Behind the ABS bumper skin of a hotel robot sits a stiff piece that guides it and works its switches. x points to the rear from the drive axle.

- The skin is 3.5 thick and curved in plan, its outer face at x = -349 in the middle. It is to be carried over about 300 of width.
- Overhead is a steel plate, underside at z = 173.5. Two carriages hang from it at x -279, y ±112. Each is 45.4 × 27, reaches down to z = 160.5 and has M3 threads on a 20 × 20 pattern. Their rails are 70 long, centred at x = -270.
- The plate's rear flange has its front face at x = -203, with a bend of inner radius 3 above.
- The chassis sides stand at y ±88 to ±92. Behind x = -245 they reach up to the plate; ahead of it they run on below this piece, up to z = 153.5, and take a foot that stands on the bumper.
- Travel is 6 rearward. Two fixed 6 mm shoulder screws at x -300, y ±76 set the rest position.
- Four switches, centred at x -257, y ±26 and ±50, have plungers facing rearward. They are held in at x = -250.5 and released by a knock.
- Two 7 mm coil springs at y ±74 push it forward from the flange.
- Allow 2,000 N for a knock. 100 a year.

ABS bonds well to the ABS skin, so I mill the rib from 18 mm ABS plate. Its front edge follows the skin's inner face with 0.15 mm for adhesive.

The knock should not go through springs or switches. A tongue 50 mm wide runs back to x = -209, 6 mm short of the flange, and stops there. A 3 mm step at its tip clears the bend, and its corners are rounded to 4 mm, which leaves 42 × 15 mm of contact: 2,000/630 = 3.2 MPa, well within ABS.

That holds for a knock near the middle only. With no other stop, one at the rib's end, y = 150, would turn it about the tongue's edge with 2,000 × 0.129 = 258 N m, and the two carriages, which alone resist this, bear about 36 N m each. So I ask the plate's designer to weld a steel block under the plate on each side, at y 127 to 140, from x = -250 to -220 and down to z = 155.5. A tab bent from the plate's 3 mm sheet would fold.

The rib's rear edge runs straight out to y = 140 and meets the blocks after 6 mm, just as the tongue meets the flange. A knock at the end then presses on 13 × 16.5 mm with 9.3 MPa, and leaves the carriages 2,000 × 0.0165 = 33 N m, within their 72. The rib relies on these blocks: until the plate has them, a knock at its end overloads the carriages.

Two channels from above, 29 mm wide, take rails and carriages and leave 6.5 mm of floor for the M3 screws. Slots of 14 × 7 mm run on the shoulder screws. Their rear ends set the rest position, and at full travel 2 mm is still free in front.

Each pair of switches stands in a pocket whose rear wall holds the plungers in. When the rib moves back, the wall leaves them, so a broken switch lead reads like a knock. Two 4.1 mm holes, 12 mm deep in the rear edge, take pins that keep the springs in line.

CAD program (CadQuery, mm):

```python
"""Bumper rib. Drawn 14 mm behind its place on the robot, with z = 0 at its underside, which lies at z = 154 there. It hangs under two carriages; the rear ends of its slots stop it on the shoulder screws."""

import cadquery as cq

NOSE, NOSE_X, NOSE_Y = 335, 284, 188  # the robot's bowed nose: its tip, and the ends of its arc
BUMPER_LEAD = 14  # the rib's place on the robot is this far ahead of where it is drawn
WALL = 3.5
SIDE_IN = 88
BULKHEAD_X = -200
SLOT_FLOOR_Z = 173.5
SLOT_FLOOR_T = 3
SLOT_FLOOR_BACK = BULKHEAD_X - SLOT_FLOOR_T
BUMPER_TRAVEL = 6
RIB_Z = 154
RIB_T = 18
RIB_BACK = -227.5
RIB_SLOTS = (-300, 76)
RIB_PIN_Y = 74
SWITCH_X = -257
SLIDE_Y = 112
SLIDE_RAIL_L = 70
CARRIAGE_X, CARRIAGE_W, CARRIAGE_H, CARRIAGE_HOLES, CHANNEL_X = -279, 27, 13, 20, -314

SIDES = (-1, 1)


def oblong(x0, x1, y0, y1, radius, z=0, height=RIB_T):
    """A block with rounded upright edges, standing on z."""
    return (
        cq.Workplane("XY", origin=((x0 + x1) / 2, (y0 + y1) / 2, z))
        .rect(abs(x1 - x0), abs(y1 - y0))
        .extrude(height)
        .edges("|Z")
        .fillet(radius)
    )


shift, slot = BUMPER_LEAD, BUMPER_TRAVEL + 8
tip = SLOT_FLOOR_BACK - BUMPER_TRAVEL + shift

rib = oblong(-360, -256 + shift, -150, 150, 10)  # near its ends, the rear edge takes a knock to the blocks under the plate, at y 127 to 140
rib = rib.union(oblong(-300, RIB_BACK + shift, -SIDE_IN + 4, SIDE_IN - 4, 4))
rib = rib.union(oblong(-300, tip, -25, 25, 4))  # this tongue takes a knock to the plate's rear flange
inner_corners = [(-256 + shift, SIDE_IN - 4), (RIB_BACK + shift, 25)]
rib = (
    rib.edges("|Z")
    .filter(lambda e: (round(e.Center().x, 3), round(abs(e.Center().y), 3)) in inner_corners)
    .fillet(3)
)

# The front follows the inside of the nose
nose_radius = ((NOSE - NOSE_X) ** 2 + NOSE_Y**2) / (2 * (NOSE - NOSE_X))
rib = rib.intersect(
    cq.Workplane("XY", origin=(nose_radius - NOSE, 0, 0))
    .circle(nose_radius - WALL - 0.15)
    .extrude(RIB_T)
)

# Slots for the shoulder screws
rib = rib.cut(
    cq.Workplane("XY")
    .pushPoints([(RIB_SLOTS[0] + shift + 3 - slot / 2, k * RIB_SLOTS[1]) for k in SIDES])
    .slot2D(slot, 7)
    .extrude(RIB_T)
)

for k in SIDES:
    # Switch opening
    rib = rib.cut(oblong(SWITCH_X + shift - 26, SWITCH_X + shift + 6.5, k * 12, k * 64, 3))

    # Carriage screws
    rib = rib.cut(
        cq.Workplane("XY", origin=(CARRIAGE_X + shift, k * SLIDE_Y, 0))
        .rarray(CARRIAGE_HOLES, CARRIAGE_HOLES, 2, 2)
        .circle(3.4 / 2)
        .extrude(RIB_T)
    )

    # Channel, open to the rear, for rail and carriage
    channel_x, channel_w = CHANNEL_X + shift, CARRIAGE_W + 2
    rib = rib.cut(
        oblong(
            channel_x,
            channel_x + SLIDE_RAIL_L,
            k * SLIDE_Y - channel_w / 2,
            k * SLIDE_Y + channel_w / 2,
            3,
            z=SLOT_FLOOR_Z - CARRIAGE_H - RIB_Z,
        )
    )

    # Pin hole in the rear edge, with a drill point
    rib = rib.cut(
        cq.Workplane("XY", origin=(RIB_BACK + shift, k * RIB_PIN_Y, RIB_T / 2))
        .polyline([(0, 0), (0, 2.05), (-12, 2.05), (-12 - 1.2, 0)])
        .close()
        .revolve(360, (0, 0), (1, 0))
    )

# Step at the tongue's tip, for the inside of the bend in the steel plate overhead
rib = rib.cut(
    oblong(tip - SLOT_FLOOR_T, tip + 6, -31, 31, 3, z=RIB_T - SLOT_FLOOR_T, height=SLOT_FLOOR_T)
)

result = rib
```
